- Needed: a fixed guard that keeps skin and dirt out of the front of a robot thumb's knuckle, where a worm wheel's hub turns.
- Datum: wheel axis. x points away from the motor, y toward the worm; angles run from x toward y.
- It is held between the drive housing's flat underside (y = -0.5 mm, 13 mm wide, ending at x = -20.4 mm) and a carrier pad. Two 2 mm dowels pass at x = -12.2 and -18.2 mm on the centreline, and two M2 screws at the same x, 3.8 mm to one side.
- The housing's rear corner on the other side is cut off at 45°, by 2.5 mm; a cover lies close there.
- Turning parts under the guard reach a radius of 6.3 mm, at the corner of the thumb's slot.
- The thumb has a straight slot for the guard, with its walls 5.2 and 8.4 mm from the axis. At full bend its closed end comes to 265°.
- Load: 15 N on the free end. Yearly need: 50.

One strip can be both foot and shield, so the guard is laser-cut from 1 mm stainless 304, bent, curled and polished.

The flat foot is clamped under the housing and needs no fastener of its own. Its four 2.2 mm holes pass the dowels and screws; the dowels locate the housing, not the guard. One rear corner is cut off to follow the housing. A 66° bend with a 1 mm inside radius leads through a short flat into the barrel.

The barrel's inside radius is 6.9 mm, 0.6 mm clear of the turning parts. Its outside is 7.9 mm, which leaves 0.5 mm to the slot's outer wall. It ends at 260°, which leaves about 0.4 mm at the slot's rounded end at full bend.

The strip is 12 mm wide. An inward push of 15 N on the free edge has a lever of 8.3 mm to the foot: 125 N mm / 2 mm³ = 62 MPa. Shallow grooves, 0.3 mm deep, decorate the barrel.

The part in build123d (millimetres):

```python
"""Thumb guard."""

import functools
import math
from build123d import *

M2_CLEAR = 2.2
HOUSING_HALF = 6.5
FOOT_Y = -0.5
MOUNT_Z = 3.8
THUMB_FOOT, FOOT_CORNER, THUMB_MOUNT_X = (-20.4, 4), 2.5, (-12.2, -18.2)  # at the thumb's knuckle the screws come from below
GUARD_R, GUARD_T, GUARD_HALF, GUARD_END, GUARD_BEND, GUARD_BEND_R = 6.9, 1, 6, 260, 66, 1
GUARD_GROOVES, GUARD_GROOVE, GUARD_GROOVE_END, GUARD_BOW = (-4.9, -3.5, 3.5, 4.9), (0.6, 0.3), 218, 1.4  # places; width and depth; angle; sag of the bow that joins the inner two


def polar(r, angle):
    return r * math.cos(math.radians(angle)), r * math.sin(math.radians(angle))


def outline(*corners):
    """A face from corners (x, y) or (x, y, radius)."""
    with BuildSketch(mode=Mode.PRIVATE) as sketch:
        points = [c[:2] for c in corners]
        clockwise = sum((b[0] - a[0]) * (b[1] + a[1]) for a, b in zip(points, points[1:] + points[:1])) > 0
        Polygon(*(points[::-1] if clockwise else points), align=None)
        for x, y, *radius in corners:
            if radius:
                fillet(sketch.vertices().sort_by_distance((x, y, 0))[0], radius[0])
    return sketch.sketch_local


ALONG = {"X": (Plane.YZ, 1), "Y": (Plane.XZ, -1), "Z": (Plane.XY, 1)}


def prism(face, axis, a, b, edge=0):
    """The face drawn out along an axis from a to b; edge rounds both its ends."""
    plane, way = ALONG[axis]
    solid = Solid.extrude(plane.offset(way * a) * face.faces()[0], plane.z_dir * way * (b - a))
    return solid.fillet(edge, [e for f in solid.faces().filter_by(plane) for e in f.edges()]) if edge else solid


def rod(d, axis, at, a, b):
    """A round bar or hole along an axis from a to b."""
    return prism(Face(Wire.make_circle(d / 2, Plane((*at, 0)))), axis, a, b)


def cut(*shapes):
    for shape in shapes:
        add(shape, mode=Mode.SUBTRACT)


def foot_corner():
    """As X, Z: the corner of the thumb drive's foot that would touch the base's shell."""
    end = THUMB_FOOT[0]
    return outline((end - 1, FOOT_CORNER + 1 - HOUSING_HALF), (end - 1, -HOUSING_HALF - 1), (end + FOOT_CORNER + 1, -HOUSING_HALF - 1))


GUARD_START = 270 - GUARD_BEND  # where the barrel begins
GUARD_FLAT = (FOOT_Y - GUARD_T - GUARD_BEND_R - polar(GUARD_R + GUARD_T + GUARD_BEND_R, GUARD_START)[1]) / math.sin(math.radians(GUARD_BEND))
GUARD_KNEE = (polar(GUARD_R + GUARD_T + GUARD_BEND_R, GUARD_START)[0] - polar(GUARD_FLAT, GUARD_BEND)[0], FOOT_Y - GUARD_T - GUARD_BEND_R)


def guard_side():
    """Foot, bend, a short flat and the barrel."""
    with BuildSketch(mode=Mode.PRIVATE) as side:
        with BuildLine():
            for t in (0, GUARD_T):
                knee, barrel = CenterArc(GUARD_KNEE, GUARD_BEND_R + GUARD_T - t, 90, -GUARD_BEND), CenterArc((0, 0), GUARD_R + t, GUARD_START, GUARD_END - GUARD_START)
                Line((THUMB_FOOT[0], FOOT_Y - t), knee @ 0)
                Line(knee @ 1, barrel @ 0)
            Line((THUMB_FOOT[0], FOOT_Y), (THUMB_FOOT[0], FOOT_Y - GUARD_T))
            Line(polar(GUARD_R, GUARD_END), polar(GUARD_R + GUARD_T, GUARD_END))
        make_face()
    return side.sketch_local


def guard_bow(aside=0):
    """Round the barrel from the grooves' ends, and across it."""
    half = GUARD_GROOVES[2]
    return Edge.make_three_point_arc((0, -half - aside), (-GUARD_BOW - aside, 0), (0, half + aside))


@functools.cache
def make_thumb_guard():
    """The polished barrel over the thumb's wheel; its foot lies between housing and carrier."""
    width, depth = GUARD_GROOVE
    with BuildPart() as part:
        add(prism(guard_side(), "Z", -GUARD_HALF, GUARD_HALF))
        for z in GUARD_GROOVES:
            cut(prism(outline((0, 0), polar(14, GUARD_GROOVE_END), polar(14, GUARD_END + 5)), "Z", z - width / 2, z + width / 2) - rod(2 * (GUARD_R + GUARD_T - depth), "Z", (0, 0), -7, 7))
        bow = Face(Wire([outer := guard_bow(width / 2), inner := guard_bow(-width / 2), *(Edge.make_line(outer @ k, inner @ k) for k in (0, 1))]))
        cut(Rot(0, 0, GUARD_GROOVE_END) * prism(bow, "X", GUARD_R, 9) - rod(2 * (GUARD_R + GUARD_T - depth), "Z", (0, 0), -7, 7))
        cut(*[rod(M2_CLEAR, "Y", (x, z), -2, 0) for x in THUMB_MOUNT_X for z in (0, MOUNT_Z)], prism(foot_corner(), "Y", -2, 0))
    return part.part


result = make_thumb_guard()
```
